The boards and radio modules of a small aircraft should be wired on the bench and go in as one unit. Design what they are mounted on. Datum: x aft, y from the centre line.

It is screwed up against six M3 threads in the fuselage, at x 256, 377 and 450, y ±24. It has to pass through a belly opening 225 long and 68 wide, into which a lug reaches 10 from the rear end.

Underneath hangs a battery of 235 g, 105 x 34 x 33, centred at x 312. Two 16 mm straps hold it, at x 290 and 334, and it must slide a little for trim. At x 417 a stack of two boards, one above and one below, is bolted through on a 30.5 mm square, M3. Three small radio modules lie on top, between x 258 and 323. One has a two-wire lead that crosses to the underside at x 383, y 12.

Load factor: three. Quantity: 40 a year.

Radios and aerials lie right on this plate, so metal and carbon are out. Birch plywood, 3 mm thick, is light, stiff and cheap, and a laser cuts the outline and every opening in one pass without tooling.

The plate is 206 x 60, which leaves 8 across the belly opening and 9 along it at the lug. It reaches 6 beyond the end screws, and its corners are rounded.

At a load factor of three the battery pulls with 7 N. Taken at mid-span between frames 121 apart, that is 210 N mm. Across the strap slots 54 mm of width is left, so the stress is under 3 MPa.

The strap slots are 20 long for 16 mm straps, and lie close against the battery's sides. It can slide along when they are loosened. The board stack has four 3.4 holes, with a window between them. An 8 mm hole passes the radio's lead, and there is a second window at x 362.

The part in CadQuery (millimetres):

```python
"""Electronics tray. Carries the pack, the boards and the radio modules, which are wired on the bench and go in as one."""

import cadquery as cq

M3_CLEAR = 3.4
TRAY_FRAMES = (256, 377, 450)
TRAY_T = 3
TRAY_W = 60
TRAY_R = 4
TRAY_SCREW_Y = 24
TRAY_END = 6
BATTERY = (105, 34, 33)
BATTERY_X = 312
STRAP_PITCH = 44
STRAP_SLOT = (20, 3)
TRAY_WINDOW_X, TRAY_WINDOW, TRAY_LEAD_WAY, TRAY_LEAD_HOLE = 362, (22, 30), (383, 12), 8
STACK_X = 417
STACK_PITCH = 30.5
SIDES = (1, -1)  # starboard, port
STACK_HOLES = [(a * STACK_PITCH / 2, b * STACK_PITCH / 2) for a in SIDES for b in SIDES]
STRAPS = [BATTERY_X + side * STRAP_PITCH / 2 for side in (-1, 1)]


def rounded_plate(x, length, width):
    """A plate of the tray's thickness and corner radius, centred on x."""
    return (
        cq.Workplane("XY")
        .box(length, width, TRAY_T, centered=(True, True, False))
        .edges("|Z")
        .fillet(TRAY_R)
        .translate((x, 0, 0))
    )


x0, x1 = TRAY_FRAMES[0], TRAY_FRAMES[-1]
tray = (
    rounded_plate((x0 + x1) / 2, x1 - x0 + 2 * TRAY_END, TRAY_W)
    .cut(rounded_plate(TRAY_WINDOW_X, *TRAY_WINDOW))
    .cut(rounded_plate(STACK_X, STACK_PITCH - 10, STACK_PITCH + 10))
    .pushPoints(
        [(x, side * TRAY_SCREW_Y) for x in TRAY_FRAMES for side in SIDES]
        + [(STACK_X + x, y) for x, y in STACK_HOLES]
    )
    .circle(M3_CLEAR / 2)
    .cutBlind(TRAY_T)
    .pushPoints([(x, side * (BATTERY[1] + STRAP_SLOT[1]) / 2) for x in STRAPS for side in SIDES])
    .slot2D(*STRAP_SLOT)
    .cutBlind(TRAY_T)
    .pushPoints([TRAY_LEAD_WAY])
    .circle(TRAY_LEAD_HOLE / 2)
    .cutBlind(TRAY_T)
)

result = tray
```
